Inside the moulded body of a reception robot, an upright carries shoulders, neck and cable loom. It hangs on a bracket behind the chest, and its foot is only guided.

- Datum: the upright's axis, heights from the floor.
- Foot plate: steel, 58 mm wide, top at 246 mm.
- Head plate: steel, underside at 1,184 mm.
- Chest bracket: a vertical face 25 mm ahead of the axis, with two M6 nuts at 1,070 mm, 18 mm apart. The bolts can only be driven from behind, with 12 mm washers.
- Before the bolts are tightened, the upright must shift 1 mm any way, to centre the shoulders.
- The waist leaves 37 mm ahead of the axis.
- Worst load: a guest leans on one arm, 250 N at 235 mm to the side.
- 150 a year, indoors.

A guest's lean makes 250 x 0.235 = 59 N m, sideways, and the arms add twist. A closed section suits both, so I take 50 x 50 x 2 mm square tube in S235, sawn to 938 mm. Its front face lands on the bracket, and both steel plates can be welded on. The 58 mm foot plate leaves a 4 mm ledge for the weld.

Bolts through both walls would squeeze the tube. Here the rear wall has 14 mm holes that let bolt head and washer through, and the bolts clamp only the front wall. The holes there are 8 mm for M6, which gives the 1 mm of shift each way.

At these holes the section still has about 5,300 mm3, so the stress is 11 MPa. Powder coating follows welding.

The model, in OpenSCAD:

```openscad
/* Mast. */

$fn = 96;

PLATE_T = 6;
MAST = 50;
MAST_WALL = 2;
MAST_CORNER = 4;
MAST_ACCESS_D = 14;
MAST_FOOT_Z = 240;
MAST_TOP_Z = 1184;
CHEST_BOLT_Z = 1070;
CHEST_BOLT_Y = 18;
CHEST_BOLT_HOLE = 8;  // the shoulders are centred in their openings before the bolts are tightened
SIDES = [1, -1];  // left, right
EPS = 0.1;

// A box on the z axis with upright edges of radius r.
module block(length, width, z0, z1, r) {
    translate([0, 0, z0])
        linear_extrude(z1 - z0)
            offset(r = r)
                square([length - 2 * r, width - 2 * r], center = true);
}

// Holes through both walls, along x.
module holes(d) {
    for (s = SIDES)
        translate([0, s * CHEST_BOLT_Y / 2, CHEST_BOLT_Z])
            rotate([0, 90, 0])
                cylinder(d = d, h = MAST + 2 * EPS, center = true);
}

// Holes through the rear wall only.
module pierce(d, reach = 8) {
    for (s = SIDES)
        translate([-MAST / 2, s * CHEST_BOLT_Y / 2, CHEST_BOLT_Z])
            rotate([0, 90, 0])
                cylinder(d = d, h = 2 * reach, center = true);
}

module mast() {
    difference() {
        block(MAST, MAST, MAST_FOOT_Z + PLATE_T, MAST_TOP_Z, MAST_CORNER);
        block(MAST - 2 * MAST_WALL, MAST - 2 * MAST_WALL, 0, MAST_TOP_Z + EPS, MAST_CORNER - MAST_WALL);
        holes(CHEST_BOLT_HOLE);
        pierce(MAST_ACCESS_D);  // the bolts pass the rear wall and clamp the front one
    }
}

mast();
```
